This shaft is the elbow of a robot arm. It sits fixed in the forearm's housing and turns in a fork. All positions are from the fork's middle. The housing has boss faces at ±108 mm, and behind each face a 67 mm long land that will be bored to suit you, up to 65 mm in diameter. Between the lands is a clear cavity. The bosses are ductile iron, about 120 mm across.

Outside the bosses, two 32012 taper bearings with 60 mm bores sit at 137 to 160 mm on each side. Two lip seals run on 75 mm diameter at 122 to 132 mm. The shaft goes in from one side, through an 86 mm hole in the fork, with the housing already in place. It must not creep or loosen. The worst load is about 62 kN on one bearing. Annual need: 400.

The highest stress is where the shaft leaves the boss: 62 kN at 40 mm bends a 60 mm diameter to about 120 MPa. Heat-treated 42CrMo4 takes that easily. I turn it from bar and grind the seats.

It must be tight in both lands yet go in from one side, so the seats step down: 64.04 mm in the first land and 62.04 in the second, for bores of 64 and 62. The smaller seat passes free through the first bore, and each presses home only at the end.

A 75 mm collar stops against the first boss and is also that side's seal track. The other end has to pass the bores, so its seal needs a separate ring. Both ends are 60.03 mm for the bearings. An M24 thread in each end, 36 mm deep, takes a screw that draws the shaft in and later out. The 0.04 mm of interference presses at about 41 MPa, and with friction of 0.12 to 0.15 the two lands together take 130 to 165 kN to move. An M16 screw of class 10.9 bears only about 130 kN, while an M24 of the same class bears about 290 kN.

The model, in OpenSCAD:

```openscad
// Elbow shaft.

$fn = 96;
eps = 0.01;

PRESS = 0.04;
ELBOW_BEARING_BORE = 60;
ELBOW_BEARING_WIDTH = 23;
ELBOW_SEAL_BORE = 75;
ELBOW_BEARING_Y = 137;
BOSS_Y = 108;
ELBOW_END = ELBOW_BEARING_Y + ELBOW_BEARING_WIDTH;
ELBOW_SHAFT_D = ELBOW_BEARING_BORE + 0.03;
BOSS_BORES = [64, 62];
EDGE = 0.4;

DRAW_HOLE_D = 24;
DRAW_HOLE_PITCH = 3;
DRAW_HOLE_DEPTH = 36;

// Chamfered outside corners of a turned outline, as [radius, z].
function rises(d, z) = [[d / 2 - EDGE, z], [d / 2, z + EDGE]];
function falls(d, z) = [[d / 2, z - EDGE], [d / 2 - EDGE, z]];

module elbow_shaft() {
    small = BOSS_BORES[1] + PRESS;
    large = BOSS_BORES[0] + PRESS;
    rotate_extrude()
        polygon(concat(
            [[0, -ELBOW_END]],
            rises(ELBOW_SHAFT_D, -ELBOW_END),
            [[ELBOW_SHAFT_D / 2, 1 - BOSS_Y]],
            rises(small, 1 - BOSS_Y),
            [[small / 2, 36]],
            rises(large, 36),
            [[large / 2, BOSS_Y]],
            rises(ELBOW_SEAL_BORE, BOSS_Y),
            falls(ELBOW_SEAL_BORE, ELBOW_BEARING_Y),
            [[ELBOW_SHAFT_D / 2, ELBOW_BEARING_Y]],
            falls(ELBOW_SHAFT_D, ELBOW_END),
            [[0, ELBOW_END]]
        ));
}

// A blind tapped hole down from z = 0, with its core drilled three pitches deeper.
module tapped(d, pitch, depth) {
    core = d - pitch;
    deep = depth + 3 * pitch;  // how far the drill's full diameter goes
    rotate_extrude()
        polygon([
            [0, eps],
            [d / 2, eps],
            [d / 2, -depth],
            [core / 2, -depth],
            [core / 2, -deep],
            [0, -deep - 0.3 * core]
        ]);
}

difference() {
    elbow_shaft();

    // the two seats take up to 165 kN to move
    for (end = [0, 1])
        mirror([0, 0, end])
            translate([0, 0, ELBOW_END])
                tapped(DRAW_HOLE_D, DRAW_HOLE_PITCH, DRAW_HOLE_DEPTH);
}
```
